Floor plate of a 100 kg delivery robot. Origin mid-plate, x rearward, y mirrored unless signed; mm. 1,000 a year.

- Shell stands on top: outside 550×372, skin 1.2, nose corners R20; M4 floating ±1.5 at (±264,0/100), (−138/257,175).
- Wheel arches open 172×53 at (−7,146); M4 (−105/91,146).
- Carrier legs fill x−35…15, y91.5…115.5, entering from outside.
- Castor brackets: 80 long at x−205, outside y115.5.
- Rear castors: M6 (172/238,131/175), 165 N each.
- Pivot lugs: 330 N each at (−86,85).
- Frame posts, 32×19, stand at (−116,80) and (128/205,166).
- Covers below: M5 (−119/99,100/132/160).
- Battery 100×130 at x−20: M4 (−35/−5,76). Driver 97×150 at x143: M4 (111/175,70). Computer 100×110 at x−201: M4 (−238.5/−163.5,37.5).
- M4: scanner stands (−240/−190,88), board posts (116/174,84), sensors (−215,49/79) with Ø10 sockets at y64.
- Fan at (138,+116), blowing down: M4 ±20.
- Screwdriver access: (−240/−190,62).
- Motor leads rise at (43,9); plugs 18×9.

Nearly everything here is a hole or an opening in one plane, so the part is a flat laser-cut plate. I take 3.04 mm S235, which welds well to posts and lugs and is thick enough to hold pressed-in studs. Black powder follows welding.

The outline stays 3 mm inside the shell's outer face, so the shell overhangs the plate's edge. The shell's screws get 7 mm holes for the float.

Each carrier's slot opens into its wheel window, so the carrier can come in from outside. Near the nose each side is notched 94 mm long for the 80 mm brackets.

A motor plug measures 20.1 mm across its corners. It passes a 22 mm hole, and its lead then slides along a slot to a 12 mm grommet seat. Four slots let the fan's air out.

Openings under battery, driver and computer save about 0.45 kg and are covered by what stands on them.

CAD program (CadQuery, mm):

```python
"""Chassis."""

import cadquery as cq

PLATE_T = 3.04
CLEAR = {3: 3.4, 4: 4.5, 5: 5.5, 6: 6.6, 8: 9}  # ISO 273 medium
FLOAT = {4: 7, 5: 8, 6: 8}  # wide holes where the welded shell meets the welded chassis
SIDES = (-1, 1)
CASTOR_X = 205
CASTOR_Y = 153
CASTOR_PLATE = (80, 58)
CASTOR_BOLTS = (66, 44)
CASTORS = {"front left": (-1, -1, 140), "front right": (-1, 1, 60), "rear left": (1, -1, 250), "rear right": (1, 1, 320)}  # corner, and the bearing of the trailing wheel
BASE_L, BASE_W, NOSE_R = 550, 372, 20
FRONT, REAR, SIDE = -BASE_L / 2, BASE_L / 2, BASE_W / 2
CHASSIS_INSET = 3
FLANGE_HOLE = 11
SHELL_TABS = [(-138, 36), (257, 24)]  # middle and length of the side flanges
END_SCREW_Y = (-100, 0, 100)
SHELL_SCREWS = [(FRONT + FLANGE_HOLE, y) for y in END_SCREW_Y] + [(x, s * (SIDE - FLANGE_HOLE)) for x, _ in SHELL_TABS for s in SIDES]
PANEL_SCREWS = [(REAR - FLANGE_HOLE, y) for y in END_SCREW_Y]
WHEEL_X = -10
WHEEL_Y = 146
BOX_L = 194
BOX_SCREW_X = BOX_L / 2 + 12
TRAY_SCREW_Y, GUARD_SCREW_Y = 100, (132, 160)
WHEEL_WINDOW = (172, 53)
ARCH_X = -7
ARCH_SCREWS = 196
CARRIER_Y = 103.5
CARRIER_W = 24
CAP_L = 50
BRACKET_Y = CARRIER_Y + CARRIER_W / 2
LEG_SLOT, CASTOR_NOTCH, CHASSIS_PLAY = CAP_L + 16, CASTOR_PLATE[0] + 14, 2.5  # the chassis is open round carrier and bracket; the fan's air comes in there
GROMMET_X = 43
GROMMET_Y = 9
GROMMET_HOLE = 12
PLUG_HOLE = 22
KEYHOLE_L = 19
BATTERY = (100, 130, 120)
BATTERY_X = -20
STRAP_SCREWS = (30, 152)
DRIVER, DRIVER_X, DRIVER_SCREWS = (97, 150, 31), 143, (64, 140)
COMPUTER, COMPUTER_X = (100, 110, 38), -201
COMPUTER_SCREWS = (75, 75)
FAN_AT = (138, 116)
FAN_PITCH = 40
VENT_W, VENT_PITCH = 4, 8
TRAY_POSTS = [(x, s * 84) for x in (116, 174) for s in SIDES]
LIDAR_X = -215
STAND_PITCH = 50
STAND_FOOT_Y = 88
LIDAR_PLATE_SCREWS = (STAND_PITCH, 124)
DRIVER_HOLE = 9
SENSOR_Y = 64
SENSOR_SCREWS = 30
SENSOR_SOCKET = (10, 9)
SENSORS = [(LIDAR_X, s * SENSOR_Y) for s in SIDES]


def grid(pitch_x, pitch_y, x=0, y=0):
    """The four corners of a hole pattern."""
    return [(x + i * pitch_x / 2, y + j * pitch_y / 2) for i in SIDES for j in SIDES]


def drill(body, places, d):
    """Holes right through the plate."""
    return body.cut(cq.Workplane("XY").pushPoints(places).circle(d / 2).extrude(PLATE_T))


def window(length, width, r, x, y):
    """Cutter for an opening with rounded corners."""
    return (
        cq.Workplane("XY", origin=(x, y, 0))
        .box(length, width, PLATE_T, centered=(True, True, False))
        .edges("|Z")
        .fillet(r)
    )


CASTOR_FIX = [p for i, j, _ in CASTORS.values() for p in grid(*CASTOR_BOLTS, i * CASTOR_X, j * CASTOR_Y)]
REAR_CASTOR_FIX = CASTOR_FIX[8:]
TRAY_FIX = grid(2 * BOX_SCREW_X, 2 * TRAY_SCREW_Y, WHEEL_X)
GUARD_FIX = [(WHEEL_X + e * BOX_SCREW_X, s * y) for s in SIDES for e in SIDES for y in GUARD_SCREW_Y]
BOX_FIX = TRAY_FIX + GUARD_FIX
STRAP_FIX, DRIVER_FIX, FAN_FIX = grid(*STRAP_SCREWS, BATTERY_X), grid(*DRIVER_SCREWS, DRIVER_X), grid(FAN_PITCH, FAN_PITCH, *FAN_AT)
STAND_FIX, PLATE_FIX, COMPUTER_FIX = grid(STAND_PITCH, 2 * STAND_FOOT_Y, LIDAR_X), grid(*LIDAR_PLATE_SCREWS, LIDAR_X), grid(*COMPUTER_SCREWS, COMPUTER_X)
ARCH_FIX = [(ARCH_X + e * ARCH_SCREWS / 2, s * WHEEL_Y) for s in SIDES for e in SIDES]
SENSOR_FIX = [(x, y + e * SENSOR_SCREWS / 2) for x, y in SENSORS for e in SIDES]
CHASSIS_STUDS = {6: REAR_CASTOR_FIX, 5: BOX_FIX, 4: STRAP_FIX + DRIVER_FIX + STAND_FIX + ARCH_FIX + SENSOR_FIX + FAN_FIX}  # self-clinching, each with a lock nut

plate = (
    cq.Workplane("XY")
    .rect(BASE_L - 2 * CHASSIS_INSET, BASE_W - 2 * CHASSIS_INSET)
    .extrude(PLATE_T)
    .edges("|Z and <X")
    .fillet(NOSE_R - CHASSIS_INSET)
    .edges("|Z and >X")
    .fillet(3)
)
for s in SIDES:
    plate = plate.cut(window(*WHEEL_WINDOW, 6, ARCH_X, s * WHEEL_Y))
    # open to the window, so that the carrier can be slid onto its journal
    plate = plate.cut(window(LEG_SLOT, 2 * (CARRIER_W + CHASSIS_PLAY), 2, WHEEL_X, s * BRACKET_Y))
    plate = plate.cut(window(CASTOR_NOTCH, 2 * (SIDE - BRACKET_Y + CHASSIS_PLAY), 6, -CASTOR_X, s * SIDE))
for x, (long, wide, _), rim in ((BATTERY_X, BATTERY, 15), (DRIVER_X, DRIVER, 15), (COMPUTER_X, COMPUTER, 20)):  # lightening, closed by what stands on it
    plate = plate.cut(window(long - 2 * rim, wide - 2 * rim, 15, x, 0))

# keyholes: the motor's plug passes the wide end, its grommet snaps into the narrow one
plate = plate.cut(
    cq.Workplane("XY")
    .pushPoints([(GROMMET_X, s * (GROMMET_Y + KEYHOLE_L / 2)) for s in SIDES])
    .rect(GROMMET_HOLE - 1, KEYHOLE_L)
    .extrude(PLATE_T)
)
plate = drill(plate, [(GROMMET_X, s * (GROMMET_Y + KEYHOLE_L)) for s in SIDES], PLUG_HOLE)

# the fan blows out here
plate = plate.cut(
    cq.Workplane("XY", origin=(*FAN_AT, 0))
    .rarray(VENT_PITCH, VENT_PITCH, 1, 4)
    .slot2D(36, VENT_W)
    .extrude(PLATE_T)
)

plate = drill(plate, [(GROMMET_X, s * GROMMET_Y) for s in SIDES], GROMMET_HOLE)
plate = drill(plate, SHELL_SCREWS + PANEL_SCREWS, FLOAT[4])
plate = drill(plate, TRAY_POSTS + COMPUTER_FIX, CLEAR[4])
plate = drill(plate, PLATE_FIX, DRIVER_HOLE)
plate = drill(plate, SENSORS, SENSOR_SOCKET[0] + 0.5)
for thread, places in CHASSIS_STUDS.items():
    plate = drill(plate, places, thread)

result = plate
```
